An operator opens a hinged instrument head by reaching under a flap in its front cover. Design what the fingers pull on.

Datum: the middle of the front edge of the head's 10 mm drive plate, at half its thickness.

- Fixing points: two M4 threads in that edge, 30 mm left and right of the datum.
- The cover's flap hangs in front. It leans toward the plate: its back face is 19.5 mm from the plate's edge at the bottom, 17 mm at 9 mm above the datum, and nearer still higher up. Its lower edge is 3 mm below the datum. Fingers come in below it and reach up.
- A fixed deck lies 25 mm below the datum when the head is shut; don't touch it.
- Four fingers of one hand must fit.
- Pull: 50 N upward at most, many times a day.
- No sharp edge where skin touches.
- 200 a year.

An angle of 2 mm 5052-H32 sheet does this with one bend. It is laser cut, bent, tumbled to round every edge the fingers meet, and powder coated.

The upright lies flat on the plate's edge and takes two M4 screws. The lip turns forward 8 mm above the datum, which clears the screw heads below it. It reaches 15 mm out from the plate's edge, so it stays 2 mm behind the flap and leaves 13 mm of depth under it for the fingertips. The width is 87 mm, for four fingers.

At the bend, 50 N × 13 mm = 650 N mm on a section 87 × 2 mm gives 11 MPa, so repeated use is no concern.

Below the plate the upright runs on to 23 mm under the datum, as a smooth back wall to the finger space, and ends 2 mm above the deck.

The part in CadQuery (millimetres):

```python
"""Grip, drawn where it sits in the instrument: the brief's datum is at x 0, y 24, z 310; y runs back and z up."""

import cadquery as cq

CLEAR = {3: 3.4, 4: 4.5, 5: 5.5, 6: 6.6}
GRIP_W, GRIP_Y, GRIP_LOW, GRIP_LIP, GRIP_T, GRIP_SCREWS = 87, 9, 287, 318, 2, [(-30, 310), (30, 310)]
PLATE_FRONT = 24

face = PLATE_FRONT - GRIP_T
top = GRIP_LIP + GRIP_T

grip = (
    cq.Workplane("YZ")
    .polyline([
        (face, GRIP_LOW),
        (face, GRIP_LIP),
        (GRIP_Y, GRIP_LIP),
        (GRIP_Y, top),
        (PLATE_FRONT, top),
        (PLATE_FRONT, GRIP_LOW),
    ])
    .close()
    .extrude(GRIP_W / 2, both=True)
    .edges(cq.selectors.NearestToPointSelector((0, face, GRIP_LIP)))
    .fillet(GRIP_T)
    .edges(cq.selectors.NearestToPointSelector((0, PLATE_FRONT, top)))
    .fillet(2 * GRIP_T)
    .copyWorkplane(cq.Workplane("XZ", origin=(0, PLATE_FRONT, 0)))
    .pushPoints(GRIP_SCREWS)
    .circle(CLEAR[4] / 2)
    .cutBlind(GRIP_T)
)

result = grip
```
